Please design the pin for the rear pivots of a prosthetic knee. Each leg has two, and we build 300 legs a year.

From the pin's middle outward, on both sides: the moving link's bushes (bore 10 mm, PTFE-lined) end at 9.5 mm; a steel cheek with a 10 mm hole runs from 9.6 to 17 mm; outside it is a flat round recess of 18 mm diameter; and at 21.1 mm a side link sweeps past. One cheek has an M4 set screw, pointing at the pin's axis 13.3 mm from the middle.

The pin must not turn in the cheeks, and must not creep out even if one fixing works loose. The load is up to 3.1 kN at every step. On the upper pin a plastic brake pad also rubs at the middle, pressed on with 340 N. The pin has to come out for service with hand tools.

Bushes and a brake pad rub on this pin, so it is 420 stainless, turned, hardened and ground to 9.96 mm.

It is 40 mm long: it stands 3 mm out of each cheek and stays 1.1 mm clear of the side links. Two separate fixings hold it. The M4 screw stands on a flat, 1 mm deep and 5 mm long, centred 13.3 mm from the middle, which stops the pin from turning with the brake. Grooves of 8 mm diameter, 1.05 mm wide, take standard 1 mm spring clips just outside the cheeks, with 0.2 mm of play. If the screw loosens, the clips still keep the pin in, and they pull off by hand tool. Outside each groove 1.75 mm of metal remains.

Half the load, 1.55 kN, acts about 6.3 mm from the cheek's middle: 9.8 Nm on 97 mm³ is 100 MPa. The ends are chamfered 0.3 mm.

The model, in OpenSCAD:

```openscad
// Rear axle.

$fn = 96;

REAR_LINK_T = 17;
PIVOT_D = 10;
PIVOT_PLAY = 0.04;
END_PLAY = 0.1;
AXLE_CHAMFER = 0.3;
REAR_AXLE_L = 40;
NOTCH_W = 5;
NOTCH_DEPTH = 1;  // the lock screw stands on a flat
CIRCLIP_PLAY = 0.2;
GROOVE_D = 8;
GROOVE_W = 1.05;
FLANGE_T = 1;
CHEEKS_W = 34;
AXLE_D = PIVOT_D - PIVOT_PLAY;
THRUST_W = REAR_LINK_T + 2 * (FLANGE_T + END_PLAY);
LOCK_X = (THRUST_W + CHEEKS_W) / 4;
GROOVE_X = CHEEKS_W / 2 + CIRCLIP_PLAY;
eps = 0.01;

module journal(length) {
    r = AXLE_D / 2;
    h = length / 2;
    c = AXLE_CHAMFER;
    rotate_extrude()
        polygon([
            [0, -h], [r - c, -h], [r, -h + c],
            [r, h - c], [r - c, h], [0, h]
        ]);
}

module washer(bore, d, t) {
    difference() {
        cylinder(d = d, h = t);
        translate([0, 0, -eps])
            cylinder(d = bore, h = t + 2 * eps);
    }
}

module groove() {
    translate([0, 0, GROOVE_X])
        washer(GROOVE_D, 2 * AXLE_D, GROOVE_W);
}

module notch() {
    translate([AXLE_D / 2, 0, LOCK_X])
        cube([2 * NOTCH_DEPTH, AXLE_D, NOTCH_W], center = true);
}

difference() {
    journal(REAR_AXLE_L);
    groove();
    mirror([0, 0, 1]) groove();
    notch();
}
```
